A long tube works the tail rotor's pitch on an unmanned helicopter. Each of its ends needs a fitting that takes a ball link. Lengths are from the tube's end face.

- Tube: aluminium, 10 outside, 8 inside, with a 2 mm cross hole 7 in from its end for a spring pin.
- Ball link: its shank, 5.2 thick with an M3 thread, begins 10.5 beyond the tube. An M3 stud joins it and reaches 8 into the fitting.
- Force: 133 N, push and pull, reversing all through the flight.
- The rod passes endwise through a 13 mm guide bush when it is fitted, so nothing may stand out beyond the tube.
- It must not come loose in heat or spray.
- 400 a year.

The fitting is a plug turned from 7075. Its spigot is 7.9 mm thick and 14 long, which leaves 0.1 in the tube for adhesive. The pin crosses the middle of the spigot, 7 from the tube's end, and can carry the load alone: a heavy-duty 2 mm spring pin shears at 2.8 kN, and 133 N presses it against the tube's two 1 mm walls with only 33 MPa. At the hole 33 mm² of the spigot remain, so there 133 N is only 4 MPa.

Outside the tube a 10 mm shoulder meets the end face and passes the guide bush with the tube. A cone then narrows to 6 mm at a length of 10, close to the ball link's own thickness, and leaves 0.5 to the shank.

The M3 thread is 10 deep, more than the stud needs. Its core hole ends 1.5 inside the tube, 4.5 short of the pin's hole. The spigot is turned first and then held for the cone and thread, so both lie on one axis.

CAD program (CadQuery, mm):

```python
"""Pushrod end. Bonded and pinned in the tube, whose end is z = 0."""

import cadquery as cq

TUBE_WALL = 1
SLIP = 0.1  # play of the spigot in the tube, on the diameter
LEAD = 0.4  # lead-in of seats and shaft ends
PITCH = {2.5: 0.45, 3: 0.5, 4: 0.7, 5: 0.8, 6: 1, 8: 1.25}  # ISO metric coarse
CORE = {2.5: 2.05, 3: 2.5, 4: 3.3, 5: 4.2, 6: 5, 8: 6.8}
EYE_THREAD = 10


def tapped(body, size, depth):
    """Blind thread in the top face: the core hole runs three pitches deeper."""
    return (
        body.faces(">Z").workplane(origin=(0, 0, 0)).hole(size, depth)
        .faces(">Z").workplane(origin=(0, 0, 0)).hole(CORE[size], depth + 3 * PITCH[size])
    )


PUSHROD_D, ROD_END, ROD_SPIGOT, ROD_PIN = 10, 10, 14, 2  # a tube, whose first bending mode (51 Hz) lies clear of both rotors
ROD_SPIGOT_D = PUSHROD_D - 2 * TUBE_WALL - SLIP
ROD_END_PROFILE = [(0, -ROD_SPIGOT), (ROD_SPIGOT_D / 2, -ROD_SPIGOT), (ROD_SPIGOT_D / 2, 0), (PUSHROD_D / 2, 0), (PUSHROD_D / 2, 2), (3, ROD_END), (0, ROD_END)]

end = (
    cq.Workplane("XZ")
    .polyline(ROD_END_PROFILE).close()
    .revolve(360, (0, 0, 0), (0, 1, 0))
    .faces("<Z").edges().chamfer(LEAD)
)
end = tapped(end, 3, EYE_THREAD)
pin = (
    cq.Workplane("YZ", origin=(0, 0, -ROD_SPIGOT / 2))
    .circle(ROD_PIN / 2)
    .extrude(PUSHROD_D / 2, both=True)
)

result = end.cut(pin)
```
